Links a lifting screw's brass nut to the metal plate at the end of a router's beam, so that the turning screw raises the beam.

From the screw's axis:
- Plate: 5 mm thick, with a vertical face 22 mm away. It has two countersunk M5 holes, 11 mm to each side of the axis and 9.5 mm above the nut's flange.
- Nut: flange 22 mm across and 3.5 mm thick, below this piece; barrel 10.2 mm, standing up into it; screw holes on a 16 mm circle.
- The piece travels 100 mm in a recess, 23 mm to each side of the axis and 17.5 mm deep beyond it, with 5 mm bevelled corners.

The flange pushes up with 61 N in use, and with 113 N if the motor stalls at its limit. If it stalls while driving the beam down onto its stop, the nut pulls down as hard. Dry, dusty shop. 2,000 are needed a year.

This is a short bracket with its load 22 mm from the plate. At stall the moment is 113 x 22 = 2,490 N mm. A root 38 mm wide and 19 mm high has 2,290 mm³, so it sees 1.1 MPa, and PLA is ample. The sides taper toward the tip, which leaves 4 mm or more to the recess all round.

The beam's weight rests on the nut's flange in compression. Two 2.9 mm tapping screws, 13 mm long, keep the nut from turning. They also hold it if the motor stalls on the way down: 113 / 2 = 57 N each, on 7 mm of full thread behind the point, is 57 / (π x 2.9 x 7) = 0.9 MPa in the PLA, which is little. The 10.5 mm bore lets the barrel in with a little play.

Two M5 screws come through the plate into lock nuts, which drop into traps from above. They sit at half height, so the stub pries about its top edge: 2,490 / 9.5 = 262 N on the pair.

It is printed on the face that meets the nut. That face is then flat, and the bending runs along the layers. Infill is 50%.

The part in CadQuery (millimetres):

```python
"""Nut stub. Reaches from the end plate into the recess and rests on the lead nut's flange.

As built, the flange meets it at z = 0, the screw's axis stands at x = 9, y = 0, and the plate's face at x = -13.
"""

import math
import cadquery as cq

CLEAR = {2: 2.4, 3: 3.4, 5: 5.5, 8: 8.4}  # clearance holes
NUT = {2: (4, 1.6, 1.6), 5: (8, 4.7, 6.2), 8: (13, 6.8, 9.2)}  # ISO 4032 for M2, else ISO 7040: across flats, hexagon's height, whole height
NUT_PLAY = 0.3
LEAD_IN = 0.6
PILOT = {2.9: 2.3, 3.5: 2.8}  # for thread-forming screws
BLOCK_H = 13
LEAD_NUT_T = 3.5
LEAD_NUT_BARREL = 10.2
LEAD_NUT_HOLES = 16
END_PLATE_T = 5
MOTOR_X = 9
STUB_Y, STUB_Z, STUB_TIP, STUB_BOLTS = 19, (153, 172), 22, 11

height = STUB_Z[1] - STUB_Z[0]
flank = [(-BLOCK_H, STUB_Y), (4, STUB_Y), (STUB_TIP, 8)]
part = (
    cq.Workplane("XY")
    .polyline(flank + [(x, -y) for x, y in flank[::-1]])
    .close()
    .extrude(height)
    .edges("|Z")
    .edges(">X")
    .chamfer(1.5)
)

# bore for the lead nut's barrel, with a chamfer at each mouth
r = (LEAD_NUT_BARREL + 0.3) / 2
bore = (
    cq.Workplane("XZ", origin=(MOTOR_X, 0, 0))
    .polyline([(0, 0), (r + LEAD_IN, 0), (r, LEAD_IN), (r, height - LEAD_IN), (r + LEAD_IN, height), (0, height)])
    .close()
    .revolve(360, (0, 0, 0), (0, 1, 0))
)

# pilot holes for the lead nut's screws
pilots = (
    cq.Workplane("XY", origin=(MOTOR_X, 0, -LEAD_NUT_T))
    .pushPoints([(k * LEAD_NUT_HOLES / 2, 0) for k in (-1, 1)])
    .circle(PILOT[2.9] / 2)
    .extrude(14.5)
)
part = part.cut(bore).cut(pilots)

# clearance holes for the bolts from the end plate, and traps that their nuts slide into from above
d, length, grip = 5, 20, END_PLATE_T + 5  # grip: from the top of the countersunk head to the nut
head_x = -BLOCK_H - END_PLATE_T
flats, tall = NUT[d][0] + NUT_PLAY, NUT[d][2] + NUT_PLAY
trap = 12
below = flats / math.sqrt(3)
bolts = [(k * STUB_BOLTS, 0) for k in (-1, 1)]
bolt_holes = (
    cq.Workplane("YZ", origin=(head_x, 0, height / 2))
    .pushPoints(bolts)
    .circle(CLEAR[d] / 2)
    .extrude(length + 1)
)
# NUT's whole height leaves room for the locking collar
traps = (
    cq.Workplane("YZ", origin=(head_x + grip, 0, height / 2 + (trap - below) / 2))
    .pushPoints(bolts)
    .rect(flats, trap + below)
    .extrude(tall)
)
part = part.cut(bolt_holes).cut(traps)

result = part
```
